- Job: hold a toy robot's helmet to its head, as the pivot on which it lifts by 67 degrees, and press on the ring that brakes it.
- Datum: the head's outer face on the pivot axis; outward is positive.
- Head: a hole of 3.66 mm, formed half in the front and half in the back shell. Its inner face lies at -4.45 mm, with free room to -7 mm.
- Helmet: an ear from 0.06 to 2.75 mm with a 5.15 mm hole. A counterbore of 8.9 mm has its floor at 1.8 mm.
- Brake: an O-ring 5 × 1.5 mm in the counterbore, to be squeezed to 1.1 mm. It pushes outward all the time.
- Fitted last, from outside, by hand and without tools.
- The mould may have two side slides.
- 200,000 a year.

Only the outside can be reached, so the cap snaps in. It is moulded ABS, tough enough for one push.

A 5 mm pivot carries the helmet with 0.15 mm of play. The rim is 9.6 mm across, enough to cover the counterbore, and its underside stands at 2.9 mm, which leaves the ring 1.1 mm.

A 3.6 mm stem passes the head and ends in two barbs, each 0.4 mm proud. They face fore and aft, so each head shell takes half the ring's push. A 1.1 mm slit lets the halves bend inward by the 0.37 mm that the hole asks. It runs up through the pivot to just under the rim, which gives about 7 mm to bend over. The pivot is thicker and bends less; if only the 4.5 mm of stem bent, the strain would be 3 × 0.72 × 0.37/4.5² = 3.9%, since each half is D-shaped and its outer skin lies 0.72 mm from the neutral axis. That one push is to be tested.

Two slides close round the stem to form the barbs, and a blade of the core forms the slit.

The part in CadQuery (millimetres):

```python
"""Ear cap. The helmet's pivot; Z = 0 lies on the head. Its barbs, one behind each head shell, carry the ring's push."""

import math
import cadquery as cq

RUN = 0.15  # play of the helmet on its pivot and under the rim, dry
LEAD = 0.3  # chamfers on pegs, pins and bores
EAR_X = 17.8
EAR_T = 2.7
EAR_CAP_D = 9.6
EAR_PIVOT_D = 5
EAR_STEM_D = 3.6
EAR_CATCH_X, EAR_BARB, EAR_BARB_L, EAR_SLIT = 13.3, 0.4, 1.4, 1.1  # the cap's split stem snaps behind a seat in both head shells


def turned(profile):
    """A solid revolved about Z, through corners (radius, height)."""
    return cq.Workplane("XZ").polyline(profile).close().revolve(360, (0, 0, 0), (0, 1, 0))


def ear_slit():
    """The slit through the stem; it widens towards the tip."""
    top, bottom = EAR_T - 0.05, -8
    w0 = EAR_SLIT / 2
    w1 = w0 + (top - bottom) * math.tan(math.radians(0.6))
    return (
        cq.Workplane("XZ")
        .polyline([(-w1, bottom), (w1, bottom), (w0, top), (-w0, top)])
        .close()
        .extrude(EAR_PIVOT_D / 2 + 0.3, both=True)
    )


r, stem, rim, under = EAR_PIVOT_D / 2, EAR_STEM_D / 2, EAR_CAP_D / 2, EAR_T + RUN + 0.05
catch = EAR_CATCH_X - EAR_X + 0.03
tip = catch - EAR_BARB_L

cap = turned([(0, catch - 0.2), (stem, catch - 0.2), (stem, 0), (r - LEAD, 0), (r, LEAD), (r, under), (rim, under),
              (rim - 0.1, under + 1.1), (0, under + 1.2)])
cap = cap.edges("%CIRCLE").edges(">Z").fillet(0.5)  # the rim's upper edge

barb = turned([(0, tip), (stem - EAR_BARB - 0.1, tip), (stem, catch - 0.35), (stem, catch), (0, catch)])

result = (
    cap.union(barb.translate((EAR_BARB, 0, 0)))
    .union(barb.translate((-EAR_BARB, 0, 0)))
    .cut(ear_slit())
)
```
